Design the rear upright of a gate valve's air drive: cylinder, track support and lock housing in one. Datum: foot plane, centre of a 60 x 70 footprint; y outward, top at z = 173.

- Piston for a 40 mm bore on x = -5, y = 0. Its 18.04 mm gland stands from z = 87, with a 24 mm flange from z = 93.
- Rod end: x -13 to 5, y -34.5 to 7.5, 18 high, centre moving z = 10 to 77. A pin enters it from the inner side.
- Guide plate on y = -35. One pivot pin, 10 mm, passes 1.5 beyond that face on x = -5, its centre moving z = 100 to 157.
- Lock pin from +x at y = -10, z = 64.4: diameters 30, 18 and 6, stepping at x = 18 and 12.5.
- Air below: lock feed (22, -6), closing (10.5, 7), opening (16, -19), inside 10 x 1.5 O-rings centred on (20, -6), (13.5, 7) and (13.5, -19). Opening air also leaves the top at (12, -17).
- Covers step in 7 mm below z = 87.

Air 0.6 MPa, 117 °C; 300 yearly.

Cylinder, air ways and lock share one block, which saves joints that could leak. It is milled from 6061-T6, then drilled, bored, honed and hard anodised for the sliding seals. The dowel holes and the gland's 18 mm seat are plugged for the coat: its 0.04 mm would close the 6.02 mm holes to 5.98 mm, and the top's 6 mm dowels would no longer slip in. It would also double the gland's press fit from 0.04 to 0.08 mm and pinch the rod.

The bore lies 5 mm off centre. That leaves 5 mm of wall on one side, where 0.6 MPa gives 0.6 x 20/5 = 2.4 MPa, and 15 mm on the other for the air ways. The bore ends at z = 93, over a 6 mm floor that seats the gland. A 1 mm lead-in at 30 degrees guides the piston's seal in.

Below the floor a bay opens to the inner side, the foot and -x, so rod end and pin can travel. A 24 mm wall and a 14 mm outer leg remain to carry the column.

The 3.3 mm opening passage runs the full height and crosses the lock's 18 mm bore 7 mm off its axis, so the lock pin can act as its valve. A groove 11 mm wide and 2 mm deep clears the pivot pin's end.

CAD program (build123d, mm):

```python
"""Rear column."""

from collections import namedtuple
from math import radians, sqrt, tan
from build123d import *

DRIVE_W = 60
TOP_T = 16
COLUMN_H = 173
BASE_T = 7.5
WAIST_H, WAIST_STEP, WAIST_ANGLE = 87, 7, 30
WAIST_RISE = WAIST_STEP * tan(radians(WAIST_ANGLE))
FOOT_X = 22
FOOT_Y = 137
Z_BASE = 23.5
Z_COLUMN = Z_BASE + BASE_T
Z_TOP = Z_COLUMN + COLUMN_H
Z_HOUSING = Z_TOP + TOP_T
COVER_SCREWS = {"top": [(140, Z_HOUSING - 9), (65, Z_HOUSING - 15)], "column": [(144, Z_HOUSING - 90)], "base": [(65, Z_COLUMN - 3)]}  # y, z
STROKE = 67
TOGGLE_THROW = 2
LINK_L = 24
X_DRIVE, Z_KNEE, PIVOT_H = -5, 108, 80
X_KNEE = X_DRIVE + LINK_L
THRUST_T = 18
GUIDE_Y = 71
GUIDE_T = 12
OVERRUN = 0.5
KNEE_H = Z_KNEE - Z_COLUMN
BEND = (X_KNEE - TOGGLE_THROW, KNEE_H - TOGGLE_THROW * (LINK_L - TOGGLE_THROW / 2) / PIVOT_H)  # the knee with the door tipped back
CLAMP = sqrt(LINK_L ** 2 - (LINK_L - TOGGLE_THROW) ** 2) + KNEE_H - BEND[1]
LIFT = STROKE - CLAMP
TRACK_L = round(LIFT + OVERRUN, 1)
COLUMN_L, BORE_D, BORE_FLOOR, LEAD_IN, GLAND_LEAD_IN, LEAD_ANGLE = 70, 40, 93, 1, 0.8, 30
Y_COLUMN = GUIDE_Y + GUIDE_T
Y_BORE = Y_COLUMN + COLUMN_L / 2
BAY_X, BAY_Y, BAY_R = 6, 14, 6.5
PIN_WAY_W, PIN_WAY_T, PIN_WAY_H = 11, 2, KNEE_H + PIVOT_H - TRACK_L / 2  # each pivot pin reaches through its outer washer into a groove of the column
GLAND_D = 18
GLAND_SHANK = BORE_FLOOR - WAIST_H
AIR_D, DRILL_POINT, SHUT_GALLERY_X, OPEN_GALLERY_X = 3.3, 1, 10.5, 16
SHUT_RISER = (12, 5)
OPEN_RISER = (12, -17)
FEED = (17.5, -6)
GALLERY_ENDS = [(SHUT_GALLERY_X, SHUT_RISER[1] + 2), (OPEN_GALLERY_X, OPEN_RISER[1] - 2)]
AIR_SEALS, AIR_SEAL_SEAT = [*((13.5, y) for _, y in GALLERY_ENDS), (20, FEED[1])], (13, 1.15)
LOCK_D, SPOOL_D, NOSE_D, LOCK_TIP_X, LOCK_FLOOR_X, LOCK_STEP_X = 30, 18, 6, 3, 12.5, 18
LOCK_L = 19.5
LOCK_STROKE = 3.5
LOCK_LEAD_IN = 0.5
RISER_OFF = 7
FEED_SHORT = 11
CATCH_PLAY = 0.6
CATCH = (THRUST_T + NOSE_D) / 2 + CATCH_PLAY
LOCKS = {-1: (SHUT_RISER[1] - RISER_OFF, Z_KNEE - STROKE + CATCH), 1: (OPEN_RISER[1] + RISER_OFF, Z_KNEE - CATCH)}
CAP_W = 33
CAP_L = 46
CAP_PITCH = 36
CAP_X = LOCK_TIP_X + LOCK_L + LOCK_STROKE
CAP_ROOM = (CAP_L + 1, CAP_W + 1)
PRESS = 0.03
SLIP = 0.02
DOWEL_D = 6
DOWEL_IN = 11
GUIDE_DOWEL_D = 8
GUIDE_DOWEL_IN = 12
PITCH = {3: 0.5, 4: 0.7, 5: 0.8, 6: 1, 8: 1.25, 12: 1}
SIDES = (-1, 1)
X, Y, Z = Vector(1, 0, 0), Vector(0, 1, 0), Vector(0, 0, 1)
STANDING = (Align.CENTER, Align.CENTER, Align.MIN)
Holes = namedtuple("Holes", "kind spots way d depth through seat lead_in", defaults=(False, None, 0))


def both(*sizes):
    return [side * size for size in sizes for side in SIDES]


def pilot(holes):
    """Diameter and depth of the drilled hole under a thread or a reamed seat."""
    if holes.kind == "tap":
        return round(holes.d - PITCH[holes.d], 1), holes.depth + 1.6 * PITCH[holes.d]
    return (round(holes.d) - 0.2, holes.depth + 0.6) if holes.kind == "ream" else (holes.d, holes.depth)


COLUMN_SCREWS, COLUMN_DOWELS = [(x, y) for x in both(23) for y in both(28.5)], [(-12, y) for y in both(28.5)]
BASE_SCREWS, FEET = [(24, -28)], [(x, FOOT_Y - Y_BORE) for x in both(FOOT_X)]
GUIDE_SCREWS, GUIDE_DOWELS = [(x, z) for x in both(24) for z in (111, 146)], [(14, 163), (-22, 96)]  # a dowel behind each loaded flank


def lock_spot(side):
    return side * LOCKS[side][0], LOCKS[side][1] - Z_COLUMN


def column_holes(side):
    def placed(spots, z):
        return [(x, side * y, z) for x, y in spots]

    def inner(spots):
        return [(x, -side * COLUMN_L / 2, z) for x, z in spots]

    lock = lock_spot(side)
    return [
        Holes("tap", placed(COLUMN_SCREWS, COLUMN_H), -Z, 6, 13),
        Holes("ream", placed(COLUMN_DOWELS, COLUMN_H), -Z, DOWEL_D + SLIP, DOWEL_IN),
        Holes("tap", inner(GUIDE_SCREWS), side * Y, 5, 10),
        Holes("ream", inner(GUIDE_DOWELS), side * Y, GUIDE_DOWEL_D - PRESS, GUIDE_DOWEL_IN),
        Holes("tap", placed(BASE_SCREWS, 0), Z, 4, 11),
        Holes("tap", placed(FEET, 0), Z, 5, 10),
        Holes("flat", placed(AIR_SEALS, 0), Z, *AIR_SEAL_SEAT),
        Holes("tap", [(CAP_X, lock[0] + y, lock[1]) for y in both(CAP_PITCH / 2)], -X, 3, 7),
        Holes("bore", [(CAP_X, *lock)], -X, LOCK_D, CAP_X - LOCK_STEP_X, lead_in=LOCK_LEAD_IN),
        Holes("bore", [(LOCK_STEP_X, *lock)], -X, SPOOL_D, LOCK_STEP_X - LOCK_FLOOR_X, lead_in=LOCK_LEAD_IN),
        Holes("ream", [(LOCK_FLOOR_X, *lock)], -X, NOSE_D, LOCK_FLOOR_X - BAY_X, True, lead_in=LOCK_LEAD_IN),
        *[Holes("tap", [(face * DRIVE_W / 2, side * (y - Y_BORE), z - Z_COLUMN) for y, z in COVER_SCREWS["column"]], -face * X, 3, 7) for face in SIDES]]


def risers(side):
    return [Holes("drill", [(x, side * y, 0)], Z, AIR_D, depth, through) for (x, y), depth, through in (
        (SHUT_RISER, BORE_FLOOR, True), (OPEN_RISER, COLUMN_H, True), (FEED, lock_spot(side)[1] - FEED_SHORT, False))]


def flared(d, lead_in):
    return d / 2 + lead_in * tan(radians(LEAD_ANGLE))


def sink(table):
    """Cuts a table of holes into the part being built."""
    for holes in table:
        with Locations(*[Plane(spot, z_dir=holes.way) for spot in holes.spots]):
            for d, depth in sorted({(holes.d, holes.depth), None if holes.through else pilot(holes), holes.seat} - {None}):
                Cylinder(d / 2, depth, align=STANDING, mode=Mode.SUBTRACT)
            if holes.lead_in:
                Cone(flared(holes.d, holes.lead_in), holes.d / 2, holes.lead_in, align=STANDING, mode=Mode.SUBTRACT)


def span(us, vs, mode=Mode.ADD):
    """Adds the rectangle between two pairs of coordinates to the sketch being built."""
    with Locations((sum(us) / 2, sum(vs) / 2)):
        Rectangle(abs(us[1] - us[0]), abs(vs[1] - vs[0]), mode=mode)


side = 1

half, leg = COLUMN_L / 2, COLUMN_L / 2 - WAIST_STEP
outline = [(-half, 0), (leg, 0), (leg, WAIST_H), (half, WAIST_H + WAIST_RISE), (half, COLUMN_H), (-half, COLUMN_H)]
with BuildPart() as part:
    with BuildSketch(Plane.YZ):
        Polygon(*[(side * y, z) for y, z in outline[::side]], align=None)
    extrude(amount=DRIVE_W / 2, both=True)
    with BuildSketch(Plane.YZ.offset(BAY_X)) as bay:
        span((-side * COLUMN_L, side * BAY_Y), (-WAIST_H, WAIST_H))
        fillet(bay.vertices(), BAY_R)
    extrude(amount=-DRIVE_W, mode=Mode.SUBTRACT)
    with Locations((X_DRIVE, 0, COLUMN_H)):
        CounterSinkHole(BORE_D / 2, flared(BORE_D, LEAD_IN), COLUMN_H - BORE_FLOOR, 2 * LEAD_ANGLE)
    with Locations((X_DRIVE, 0, BORE_FLOOR)):
        CounterSinkHole(GLAND_D / 2, flared(GLAND_D, GLAND_LEAD_IN), GLAND_SHANK + 1, 2 * LEAD_ANGLE)
    with BuildSketch(Plane.XZ.offset(side * half)), Locations((X_DRIVE, PIN_WAY_H)):
        SlotCenterToCenter(TRACK_L, PIN_WAY_W, rotation=90)
    extrude(amount=PIN_WAY_T, both=True, mode=Mode.SUBTRACT)
    with BuildSketch(Plane.YZ.offset(CAP_X)), Locations(lock_spot(side)):
        SlotOverall(*CAP_ROOM)
    extrude(amount=DRIVE_W, mode=Mode.SUBTRACT)
    sink(column_holes(side) + risers(side))
    with Locations((FEED[0], side * FEED[1], lock_spot(side)[1] - FEED_SHORT)):
        Cone(AIR_D / 2, 0, DRILL_POINT, align=STANDING, mode=Mode.SUBTRACT)

result = part.part
```
